Outer shell of a toy robot's forearm. One shape must serve left and right. Datum: the elbow axis is x, outward; the arm points to -y, z is up, in mm.

- It closes against an inner plate whose outer face is at x 47.4 behind y -12, slopes to x 40.2 at y -39, and stays there. The plate's outline is 25 high, from y 11.5 to -41.
- One 2.2 x 9.5 screw comes through the plate at y -28, z 0; its seat ends at x 44.1.
- On the elbow axis stands a slip clutch, 18 across, up to x 54.4.
- From it two ribs of the plate run forward and leave the shell's front end at z ±7.3, up to x 47.2.
- They end in the plate's cuff, which stands in front of the shell from y -41.4 on, 20.6 high and up to x 51.5.
- A ridge of the plate overhangs at z ±12.7 on one side, y -38 to -22.
- The hand's loads go through the plate; the shell takes only a child's grip, 25 N.
- 200,000 a year.

Since the plate carries the arm's loads, this can be a plain cover: a faceted ABS hull with 1.6 mm walls, injection moulded and open toward the plate. It is symmetrical above and below, so turning it over makes it fit the other arm, and one mould serves both.

Its open rim follows the plate's slope. It is 25.2 mm high at most, which just passes under the overhanging ridge. Outward it reaches x 59.5, which leaves 3.5 mm over the middle of the clutch and less at its edge, where the hull slopes.

A single screw would let the shell twist. The front wall therefore has a notch through which the plate's two ribs pass, 16 mm wide at its mouth; the ribs then hold the shell straight. The notch's edges lean 3 degrees, so the core can form it without a slide.

The screw enters a 4.6 mm boss that meets its seat at x 44.1. Four shallow grooves and a sunk panel are for the look.

CAD program (build123d, mm):

```python
"""Forearm."""

import math
from build123d import *

WALL = 1.6
DRAFT, FINE = 1, 0.6  # degrees on walls, and on ribs, bosses and holes
SHUT = 3  # degrees on edges where the parting steps, so that steel shuts on steel without galling
COVE = WALL / 2
CURVE = "curve"  # in place of a corner's radius: the outline runs smoothly through this point
SMALL = dict(d=2.2, head=4.2, high=1.8, pilot=1.8, clear=2.4, boss=4.6, well=4.8)


def rect(u0, u1, v0, v1, radius=0):
    return [(u0, v0, radius), (u1, v0, radius), (u1, v1, radius), (u0, v1, radius)]


HUB_X = (37.3, 45.8)
FOREARM_INSIDE = [(HUB_X[1], 30), (HUB_X[1], -12), (38.6, -39), (38.6, -75)]
FOREARM_END = -41
FOREARM_SCREW = (-28, 0)
FOREARM_SEAT = 42.5
GAUNTLET_RIB_Z = 7.3
GAUNTLET_RIB_HIGH = 7


def PLAN(u, v, w):
    return Vector(u, v, w)


def SIDE(u, v, w):
    return Vector(w, u, v)


def outline(view, corners, w, inset=0):
    """A closed sketch outline through corners (u, v) or (u, v, radius), moved inward by inset."""
    given = [Vector(p[0], p[1]) for p in corners]
    kinds = [p[2] if len(p) > 2 else 0 for p in corners]
    count = len(given)
    turn = math.copysign(1, sum(given[k - 1].cross(given[k]).Z for k in range(count)))
    ways = [(given[(k + 1) % count] - given[k]).normalized() for k in range(count)]
    normals = [Vector(-d.Y, d.X) * turn for d in ways]
    at = lambda p: view(p.X, p.Y, w)
    stops = []
    for k, kind in enumerate(kinds):
        mitre = (normals[k - 1] + normals[k]) / (1 + normals[k - 1].dot(normals[k]))
        point = given[k] + mitre * inset
        if kind and kind != CURVE:
            convex = math.copysign(1, ways[k - 1].cross(ways[k]).Z * turn)
            radius = max(kind - convex * inset, 0.2)
            run = radius * math.tan(math.radians(ways[k - 1].get_angle(ways[k]) / 2))
            stops.append([at(point - ways[k - 1] * run), at(point + (mitre - mitre.normalized()) * radius * convex), at(point + ways[k] * run)])
        else:
            stops.append([at(point)])
    edges, through, lengths = [Edge.make_three_point_arc(*stops[0])] if len(stops[0]) > 1 else [], [stops[0][-1]], [0]
    for k in range(1, count + 1):
        stop = stops[k % count]
        through.append(stop[0])
        lengths.append(lengths[-1] + (given[k % count] - given[k - 1]).length)
        if kinds[k % count] != CURVE:
            edges.append(Edge.make_spline(through, parameters=lengths) if len(through) > 2 else Edge.make_line(*through))
            if len(stop) > 1 and k < count:
                edges.append(Edge.make_three_point_arc(*stop))
            through, lengths = [stop[-1]], [0]
    return Wire(edges)


def taper(a, b, draft):
    return abs(b - a) * math.tan(math.radians(draft))


def block(view, corners, a, b, draft=DRAFT, inset=0, to=None):
    """An outline drawn out from a to b. It narrows by the draft on the way, or goes over into another outline."""
    first = outline(view, corners, a, inset)
    if not draft and not to:
        return Solid.extrude(Face(first), view(0, 0, b - a))
    return Solid.make_loft([first, outline(view, to or corners, b, inset + (0 if to else taper(a, b, draft)))], ruled=True)


def rod(view, at, d, a, b, draft=FINE):
    """A round peg or hole, d across at a, that narrows by the draft toward b."""
    plane = Plane(view(*at, a), z_dir=view(0, 0, b - a))
    return Solid.make_cone(d / 2, d / 2 - taper(a, b, draft), abs(b - a), plane) if draft else Solid.make_cylinder(d / 2, abs(b - a), plane)


def boss(view, at, d, tip, root):
    return rod(view, at, d, tip, root, -FINE)


def facets(points):
    """A faceted solid round its corner points."""
    return ConvexPolyhedron(points, align=Align.NONE, mode=Mode.PRIVATE).solid().clean()


def inside(solid, wall=WALL, *open_to, cove=0):
    """The room in a faceted solid; it runs out through the faces that look the ways given. cove: the radius in all its corners."""
    box = solid.bounding_box()
    room = Solid.make_box(*(v + 20 for v in box.size), Plane(box.min - Vector(10, 10, 10)))
    for face in solid.faces():
        normal = face.normal_at()
        step = 2 if any(normal.dot(Vector(way)) > 0.99 for way in open_to) else -wall - cove
        room = room.cut(Plane(face.center() + normal * step, z_dir=normal) * Solid.make_box(600, 600, 300, Plane((-300, -300, 0)))).solid()
    return room.offset_3d([], cove, tolerance=1e-6) if cove else room


def cut(*shapes):
    """Takes these out of the piece that is being built."""
    add([solid for shape in shapes for solid in shape.solids()], mode=Mode.SUBTRACT)


def join(*shapes):
    add([solid for shape in shapes for solid in shape.solids()])


def forearm_inside(shift=0):
    """All that lies inboard of the forearm's inner face."""
    return block(PLAN, [*[(x + shift, y) for x, y in FOREARM_INSIDE], (10, FOREARM_INSIDE[-1][1]), (10, FOREARM_INSIDE[0][1])], -40, 40, 0)


def above_and_below(*points):
    return [(x, y, s * z) for x, y, z in points for s in (1, -1)]


def forearm_hull():
    end = FOREARM_END
    return facets(above_and_below((38, 11.4, 5), (38, 5, 11.6), (38, -28, 12.6), (38, end - 0.3, 10.6), (55.5, 11, 4.8), (55.5, 4.8, 11.2), (55, -27, 12.2), (52, end, 10.2), (59.5, 6, 4), (59.5, 2, 8), (59.5, -23, 8.6), (54.5, end + 0.4, 7.5)))


def forearm_notch():
    """Behind the cuff: the plate's ribs pass the front wall here, and keep the shell from turning on its screw."""
    foot, half = FOREARM_INSIDE[-1][0] + WALL, GAUNTLET_RIB_Z + 0.8
    return block(SIDE, rect(FOREARM_END - 3, FOREARM_END + 3.5, -half, half), foot - 1, foot + GAUNTLET_RIB_HIGH + 0.3, SHUT)


hull = forearm_hull()
skin = hull.cut(inside(hull, 0.5))
with BuildPart() as forearm:
    join(hull)
    cut(inside(hull, WALL, (-1, 0, 0), cove=COVE).cut(boss(SIDE, FOREARM_SCREW, SMALL["boss"], FOREARM_SEAT + WALL, 60)), forearm_inside(WALL), forearm_notch())
    cut(*[block(SIDE, rect(y - 0.7, y + 0.7, -5.5, 5.5), 59.5, 59, 20) for y in (-17, -13, -9, -5)], skin & block(SIDE, rect(-39, -28, -5.4, 5.4), 62, 50, 2))
    cut(rod(SIDE, FOREARM_SCREW, SMALL["pilot"], 42, 53))

result = forearm.part
```
